A stud joins each diaphragm of an air-driven pump to the shaft. Datum: the outer face of a steel plate, 4 mm thick with a 6.4 mm hole, which the stud clamps against the shaft's end.

The shaft is tapped M6, 12 mm deep. Outside the plate comes a rubbery diaphragm, 1.5 mm thick with a 9.5 mm hole; tightening must not crush it. Next comes a plastic plate, moulded onto the stud, that holds the diaphragm down. It has a hexagon 19 mm across flats that ends 10 mm above the datum, and needs at least 2 mm of plastic all round the steel, and 3 mm under whatever holds it.

The stud is tightened through this plastic to 3.5 N·m, with thread locker. It then carries a pulsing pull of 1,370 N, about five times a second, in damp air. We use two a pump, 16,000 a year.

This is a bolt with a shoulder, and at 16,000 a year it is cold-headed from 304 stainless steel, with a rolled thread.

The 9 mm shoulder lands on the steel plate, so the clamping force runs metal to metal and the diaphragm only sees the height that the shoulder sets. That is 4.5 mm: 1.5 mm for the diaphragm and 3 mm of plastic under the head.

The head is a hexagon 15 mm across flats and 3 mm high. It leaves 2 mm of plastic at the sides and 2.5 mm on top, and its flats carry the tightening torque.

Below the shoulder the stud is 13 mm long, so 9 mm enters the shaft. At 3.5 N·m it clamps with about 2,900 N, more than twice the 1,370 N pull, and the joint stays shut. The pull alone would be 68 MPa in the thread. A 2 mm neck of 5.35 mm, with a 0.3 mm fillet, keeps the thread clear of the shoulder.

The part in CadQuery (millimetres):

```python
"""Stud."""

import math

import cadquery as cq

STUD_D = 6
STUD_L = 13
STUD_NECK_D = 5.35
STUD_NECK = 2
STUD_SHOULDER_D, STUD_SEAT, STUD_AF, STUD_HEAD = 9, 3, 15, 3
DIAPHRAGM_T = 1.5

shoulder = STUD_SEAT + DIAPHRAGM_T
head = (
    cq.Workplane("XY", origin=(0, 0, shoulder))
    .polygon(6, STUD_AF / math.cos(math.pi / 6))
    .extrude(STUD_HEAD)
)
shank = (
    cq.Workplane("XZ")
    .moveTo(0, -STUD_L)
    .lineTo(STUD_D / 2 - 0.6, -STUD_L)
    .lineTo(STUD_D / 2, 0.6 - STUD_L)
    .lineTo(STUD_D / 2, -STUD_NECK)
    .lineTo(STUD_NECK_D / 2, -STUD_NECK)
    .lineTo(STUD_NECK_D / 2, -0.3)
    .tangentArcPoint((0.3, 0.3))
    .lineTo(STUD_SHOULDER_D / 2, 0)
    .lineTo(STUD_SHOULDER_D / 2, shoulder - 0.5)
    .tangentArcPoint((0.5, 0.5))
    .lineTo(STUD_AF / 2 - 1, shoulder)
    .lineTo(0, shoulder + 1)
    .close()
    .revolve(360, (0, 0, 0), (0, 1, 0))
)
stud = head.union(shank)

result = stud
```
